The rear half of the skin over a humanoid's left upper arm. Datum: the crossing of the shoulder axes; x outward, y back, z up along the arm.

- It meets a front half at y 0.
- Inside is a round frame plate of 36.5 mm radius about the y axis, with one of the arm's drives, 68 mm across, in front of it and another below.
- The frame has M2.5 threads at (48, 24, -50), facing outward, and (-8, 24, -50), facing inward.
- A shoulder bracket enters from behind. Its 42 mm hub spans y 32 to 37; behind that, an arm of 22 mm end radius leads inward, widening to 54 mm. The upper arm rolls from -5 to 110° about this hub.
- The shoulder's rear cap, 39 mm in radius, hides the bracket from y 37 backward. It comes off before this cover.
- The cover must come off backward with the arm in place, hanging 8° out.
- The elbow's skin starts at z -133.5 and twists against this one.
- Visitors see and touch it. 100 a year.

Coming off past the bracket shapes this cover. A plain half shell would be trapped in front of the bracket, so I cut a slot through its inner shoulder. The slot has a 23.5 mm end radius, 1.5 mm more than the bracket, and is turned 8° to match the hanging arm. The front half fills the side walls there.

Round the shoulder the shell is a drum of 39.5 mm radius. With a 2 mm wall it stays 1 mm clear of the frame plate, and its flat rear face ends 1.5 mm before the bracket's arm. Outward and below, it blends into a fuller limb section that ends at z -133, half a millimetre above the elbow's skin.

Two posts inside reach the frame's threads, and their wells hide the screw heads. Such a shape, with posts, wells and a slanted slot, would need a mould with slides. For 100 a year I print it in PA12 and paint it.

CAD program (CadQuery, mm):

```python
"""Left upper arm back cover."""

import math
import cadquery as cq

ARM_OUT = 8
ARM_WALL = 2
SEAM = 0.5
UPPER_ARM_ROWS = ((-133, -18, 58, -44, 40, 2.9), (-100, -18, 58, -44, 40, 2.9), (-62, -19, 58, -43, 40, 3.1), (-30, -25, 58, -36, 35, 4.8), (0, -35, 56, -35, 34, 5), (22, -39, 48, -35, 34, 5.5), (35, -30, 34, -33, 33, 5.5), (41, -12, 15, -26, 26, 4.5))
ARM_BARREL = 39.5
CLEAR = 2.9
SINK = 5
FAR = 400
POSTS = (((48, 24, -50), 1), ((-8, 24, -50), -1))  # foot, way along x
FLOOR = 1.5  # under the screw heads


def polar(radius, degrees):
    return radius * math.cos(math.radians(degrees)), radius * math.sin(math.radians(degrees))


def oval(z, x0, x1, y0, y1, n):
    """A limb's section at height z. n: 2 an ellipse, 3 full, 6 nearly square."""
    points = []
    for k in range(16):
        c, s = polar(1, 67.5 + k * 22.5)
        r = (abs(c) ** n + abs(s) ** n) ** (-1 / n)
        points.append(cq.Vector((x0 + x1 + (x1 - x0) * r * c) / 2, (y0 + y1 + (y1 - y0) * r * s) / 2, z))
    return cq.Wire.assembleEdges([cq.Edge.makeSpline(points, periodic=True, parameters=list(range(17)))])


def even(rows, count):
    """Rows at even steps, on curves that pass through the given ones and never overshoot them."""
    steps = [math.hypot(b[0] - a[0], max(abs(v - u) for u, v in zip(a[1:5], b[1:5]))) for a, b in zip(rows, rows[1:])]
    rates = [[(v - u) / h for u, v in zip(a, b)] for a, b, h in zip(rows, rows[1:], steps)]
    slopes = [rates[0], *([2 * p * q / (p + q) if p * q > 0 else 0 for p, q in zip(a, b)] for a, b in zip(rates, rates[1:])), rates[-1]]
    out = []
    for i in range(count):
        s, k = i * sum(steps) / (count - 1), 0
        while k < len(steps) - 1 and s > steps[k]:
            s, k = s - steps[k], k + 1
        t, h = s / steps[k], steps[k]
        out.append([(1 + 2 * t) * (1 - t) ** 2 * a + t * (1 - t) ** 2 * h * p + t * t * (3 - 2 * t) * b + t * t * (t - 1) * h * q for a, b, p, q in zip(rows[k], rows[k + 1], slopes[k], slopes[k + 1])])
    return out


def body(rows, wall=0):
    """A smooth solid through rising rows (z, x0, x1, y0, y1, n). With wall: the room inside it, which runs past the lower end."""
    rows = even(rows, 2 * len(rows) + 2)
    if wall:
        inner = []
        for k, r in enumerate(rows):
            a, b = rows[max(k - 1, 0)], rows[min(k + 1, len(rows) - 1)]
            inset = [wall * min(math.hypot(1, (b[i] - a[i]) / (b[0] - a[0])), 3) * (1 if i % 2 else -1) for i in range(1, 5)]
            inner.append([r[0], *(v + d for v, d in zip(r[1:5], inset)), r[5]])
        low, high = rows[0][0] - 0.3, rows[-1][0] - wall
        rows = [[low + (r[0] - rows[0][0]) * (high - low) / (rows[-1][0] - rows[0][0]), *r[1:]] for r in inner]
    return cq.Workplane(obj=cq.Solid.makeLoft([oval(*r) for r in rows]))


def drum(r, a, b, edge):
    """A barrel round the shoulder's y axis from a to b, with rounded edges."""
    return (
        cq.Workplane("ZY")
        .moveTo(0, a)
        .lineTo(r - edge, a)
        .tangentArcPoint((edge, edge))
        .lineTo(r, b - edge)
        .tangentArcPoint((-edge, edge))
        .lineTo(0, b)
        .close()
        .revolve(360, (0, 0), (0, 1))
    )


def yoke_notch(grow):
    """The room for the yoke: a round end that widens in straight lines to two corners."""
    r, u, v = 23 + grow, -54, 28 + grow
    touch = math.degrees(math.atan2(v, u) - math.acos(r / math.hypot(u, v)))
    return (
        cq.Workplane("XZ", origin=(0, -1, 0))
        .transformed(rotate=(0, 0, -ARM_OUT))
        .moveTo(*polar(r, -touch))
        .threePointArc((r, 0), polar(r, touch))
        .lineTo(u, v)
        .lineTo(u, -v)
        .close()
        .extrude(-(FAR + 1))
    )


outer = body(UPPER_ARM_ROWS).union(drum(ARM_BARREL, -37.5, 35.5, 3))
room = body(UPPER_ARM_ROWS, ARM_WALL).union(
    drum(ARM_BARREL - ARM_WALL, -37.5 + ARM_WALL, 35.5 - ARM_WALL, 3 - ARM_WALL)
)
for foot, way in POSTS:
    room = room.cut(cq.Workplane("YZ", origin=foot).circle((SINK + 3) / 2).extrude(way * 90))

cover = outer.cut(room)

# a screw well at each post
for foot, way in POSTS:
    place = cq.Workplane("YZ", origin=foot)
    cover = cover.cut(place.workplane(offset=-way).circle(CLEAR / 2).extrude(way * 96))
    cover = cover.cut(place.workplane(offset=way * FLOOR).circle((SINK + 0.4) / 2).extrude(way * (95 - FLOOR)))

# the seam steps back round the bracket, so that the cover comes off with the limb in place
front = cq.Workplane("XY").box(2 * FAR, FAR, 2 * FAR, centered=(True, False, True)).translate((0, SEAM / 2 - FAR, 0))
result = cover.cut(front).cut(yoke_notch(SEAM))
```
